This floor carries all that turns on a bench robot. Heights are from the bench, x and y from the vertical axis.

- Two bearings, 30 × 42 × 7, outer faces at z 33 and 60, a 13 mm spacer between their inner rings. Tilting moment 1.7 N m.
- Two 5 mm uprights, inner faces at y ±20.5, standing on z 37, arched over the middle 30 mm wide to z 61.5; tenons 12 × 3.5 mm at x ±36; M4 screws at x ±45, z 48.
- Waist servo, head down, axis at (0, −36), ears on z 45; M3 holes at x −14.65 and 34.85, y −31 and −41. Its Ø20 horn reaches below the floor and shifts ±0.5 mm.
- Circuit board at z 41, holes at (±39.5, 31.5) and (±26, 52).
- M4 belt-tension screws at (55.5, −9) and (−55.5, 9), entering at z 53, pulling up about 190 N.
- Shell, inside Ø133.2; screws at z 38, at 35, 90, 215 and 270°.

Ten a year; the servos need air.

So many seats in one piece suit a print, and ten a year rule out a mould. It is PETG, printed on its underside.

The hub is Ø50, which leaves 4 mm round the bearings. They stand 20 mm apart, so 1.7 N m puts 85 N on each. Both seats are bored after printing, 0.08 mm under size. The upper shoulder stands back 0.25 mm, so that the spacer alone sets the distance.

The plate is 4 mm thick and Ø132.6, and centres the shell. Mortises take the uprights' tenons, and lugs 8 mm thick, tied by a rib to the hub, take their screws.

The tension screws pull on tall bosses, so an 8 mm web leads each pull into the nearest lug. The servo stands on two pillars over a 22 mm hole, wide enough for the horn and its shift. One board post has a peg instead of a screw. Four 8 mm holes let air in.

CAD program (CadQuery, mm):

```python
"""Turret floor."""

import cadquery as cq

FIT = 0.3  # on the diameter of a printed pocket
LEAD_IN = 0.4
PILOT = {2: 1.7, 2.2: 1.9, 2.9: 2.3}  # for tapping screws
INSERT_L = 6
B6806 = (30, 42, 7)
PRESS = 0.08  # a bored seat is so much under its outer ring
FLOAT = 0.25  # one shoulder of each pair of bearings stands back so far, and the spacer alone sets their distance
SEAT_LIP = 1  # the shoulder behind an outer ring is one and a half times as wide
EAR_T = 2.5
STANDARD = dict(length=40.4, width=20, up=10, down=26.7, axis=10.1, ears=54.5, pitch=49.5, across=10, hole=4.4,
                boss=13, boss_h=1.6, spline=5.9, teeth=25, spline_h=3.8, screw=3)
HORN_D = 20
HORN_TOP = 17
HORN_POCKET = 1
RIB_T = 4
WAIST_MODULE = 2
WAIST_TEETH = 18
GEAR_Z = (21.5, 31.5)
MESH_SHIFT = 0.5  # the servo slides so far on its M3 screws, and is set where the teeth have no play
WAIST_CENTRES = WAIST_MODULE * WAIST_TEETH
FLOOR_Z, FLOOR_D = (33, 37), 132.6
HUB_D, HUB_TOP = 50, 60
WAIST_EAR_Z = GEAR_Z[1] - HORN_POCKET + HORN_TOP
VENT_D, VENT_X = 8, (-43, -33, 33, 43)
RIM_TOP, SHELL_SCREW_Z, SHELL_SCREW_R, SHELL_SCREW_ANGLES = 43, 38, 68.8, (35, 90, 215, 270)
UPRIGHT_Y, UPRIGHT_T = 25.5, 5
TENON_X = 36
TENON = (12, 3.5)
LUG_X, LUG_T, LUG_TOP, LUG_SCREW = (26, 52), 8, 53, (45, 48)
JACK_WEB = (10, 8)  # length and width of the web from a tension screw's boss to the corner of its lug
SERVO_X = 31
BOARD_HOLES, BOARD_Z, BOARD_T = [(39.5, 31.5), (-39.5, 31.5), (-26, 52), (26, 52)], 41, 1.6
CARRIER_T = 6
SERVO_EAR_Y = UPRIGHT_Y - UPRIGHT_T - CARRIER_T
JACK_AT = (24.5, 23.5)


def level(z, x=0, y=0):
    return cq.Workplane("XY", origin=(x, y, z))


def barrel(d, z0, z1, points=((0, 0),)):
    """A boss or a bore between two heights, at the given points."""
    return level(min(z0, z1)).pushPoints(points).circle(d / 2).extrude(abs(z1 - z0))


def insert_hole(mouths, thread, depth):
    """For a brass heat-set insert."""
    return mouths.circle((thread + 1) / 2).extrude(depth)


JACKS = [(side * (SERVO_X + JACK_AT[0]), side * (SERVO_EAR_Y - JACK_AT[1])) for side in (1, -1)]  # shoulder, elbow

inner_face = UPRIGHT_Y - UPRIGHT_T
floor = (
    level(FLOOR_Z[0])
    .circle(FLOOR_D / 2)
    .extrude(FLOOR_Z[1] - FLOOR_Z[0])
    .edges("%CIRCLE")
    .chamfer(LEAD_IN)
    .union(barrel(HUB_D, FLOOR_Z[1], HUB_TOP))
)

# lugs for the uprights, and a rib to the hub
lugs = (
    cq.Sketch()
    .rarray(sum(LUG_X), 2 * inner_face - LUG_T, 2, 2)
    .rect(LUG_X[1] - LUG_X[0], LUG_T)
    .reset()
    .push([(0, side * (inner_face - LUG_T + RIB_T / 2)) for side in (1, -1)])
    .rect(2 * TENON_X, RIB_T)
    .reset()
    .push(JACKS)
    .circle(5)
    .reset()
    .push([(side * LUG_X[1], side * (LUG_T - inner_face)) for side in (1, -1)])  # takes the tension screw's pull into the lug
    .rect(*JACK_WEB, angle=45)
    .reset()
    .clean()
)
floor = floor.union(level(FLOOR_Z[1]).placeSketch(lugs).extrude(LUG_TOP - FLOOR_Z[1]))
floor = floor.cut(insert_hole(level(LUG_TOP).pushPoints(JACKS), 4, -2 * INSERT_L))

# lugs for the shell
shell_lugs = barrel(FLOOR_D, FLOOR_Z[1] - LEAD_IN, RIM_TOP - 1)
for angle in SHELL_SCREW_ANGLES:
    lug = (
        level(FLOOR_Z[1] - LEAD_IN, FLOOR_D / 2 - 4)
        .rect(9, 10)
        .extrude(RIM_TOP - 1 - FLOOR_Z[1] + LEAD_IN)
        .rotate((0, 0, 0), (0, 0, 1), angle)
    )
    floor = floor.union(lug.intersect(shell_lugs))

# air for the servos; it leaves by the shell's slot
floor = floor.cut(barrel(VENT_D, *FLOOR_Z, [(x, 0) for x in VENT_X]))

# screws in the shell's skirt
shell_screw = cq.Workplane("YZ", origin=(SHELL_SCREW_R, 0, SHELL_SCREW_Z)).circle(PILOT[2.9] / 2).extrude(-11)
for angle in SHELL_SCREW_ANGLES:
    floor = floor.cut(shell_screw.rotate((0, 0, 0), (0, 0, 1), angle))

# bearing seats, each with a lead-in chamfer at its mouth
seat_r = (B6806[1] - PRESS) / 2
lip_r = (B6806[1] - 3 * SEAT_LIP) / 2
bore = (
    cq.Workplane("XZ")
    .polyline([
        (0, FLOOR_Z[0]),
        (seat_r + LEAD_IN, FLOOR_Z[0]),
        (seat_r, FLOOR_Z[0] + LEAD_IN),
        (seat_r, FLOOR_Z[0] + B6806[2]),
        (lip_r, FLOOR_Z[0] + B6806[2]),
        (lip_r, HUB_TOP - B6806[2] - FLOAT),
        (seat_r, HUB_TOP - B6806[2] - FLOAT),
        (seat_r, HUB_TOP - LEAD_IN),
        (seat_r + LEAD_IN, HUB_TOP),
        (0, HUB_TOP),
    ])
    .close()
    .revolve(360, (0, 0), (0, 1))
)
floor = floor.cut(bore)

# mortises
floor = floor.cut(
    level(FLOOR_Z[0])
    .rarray(2 * TENON_X, 2 * UPRIGHT_Y - UPRIGHT_T, 2, 2)
    .rect(TENON[0] + FIT, UPRIGHT_T + FIT)
    .extrude(FLOOR_Z[1] - FLOOR_Z[0])
)
for side in (-1, 1):
    mouths = cq.Workplane("XZ", origin=(0, side * inner_face, 0)).pushPoints(
        [(-LUG_SCREW[0], LUG_SCREW[1]), LUG_SCREW]
    )
    floor = floor.cut(insert_hole(mouths, 4, side * LUG_T))

# the waist servo stands head down on two pillars
case_middle = STANDARD["length"] / 2 - STANDARD["axis"]
ear_z = WAIST_EAR_Z - EAR_T
floor = floor.union(
    level(FLOOR_Z[1], case_middle, -WAIST_CENTRES)
    .pushPoints([(end * (STANDARD["length"] / 2 + FIT + 9.5 / 2), 0) for end in (-1, 1)])
    .rect(9.5, 20)
    .extrude(ear_z - FLOOR_Z[1])
)
ears = level(ear_z, case_middle, -WAIST_CENTRES).rarray(STANDARD["pitch"], STANDARD["across"], 2, 2)
floor = floor.cut(insert_hole(ears, 3, -(INSERT_L + 2)))
horn_z = (WAIST_EAR_Z - HORN_TOP, WAIST_EAR_Z - STANDARD["up"])
floor = floor.cut(barrel(HORN_D + 1 + 2 * MESH_SHIFT, *horn_z, [(0, -WAIST_CENTRES)]))
floor = floor.cut(barrel(11.5, *horn_z, [(8, -WAIST_CENTRES)]))  # clears the hump of its gear case

floor = floor.union(barrel(6.5, FLOOR_Z[1], BOARD_Z, BOARD_HOLES))
# a peg: no driver reaches under the shoulder servo
floor = floor.union(barrel(2.6, BOARD_Z, BOARD_Z + BOARD_T, BOARD_HOLES[:1]))
floor = floor.cut(barrel(PILOT[2.9], FLOOR_Z[0], BOARD_Z, BOARD_HOLES[1:]))

result = floor
```
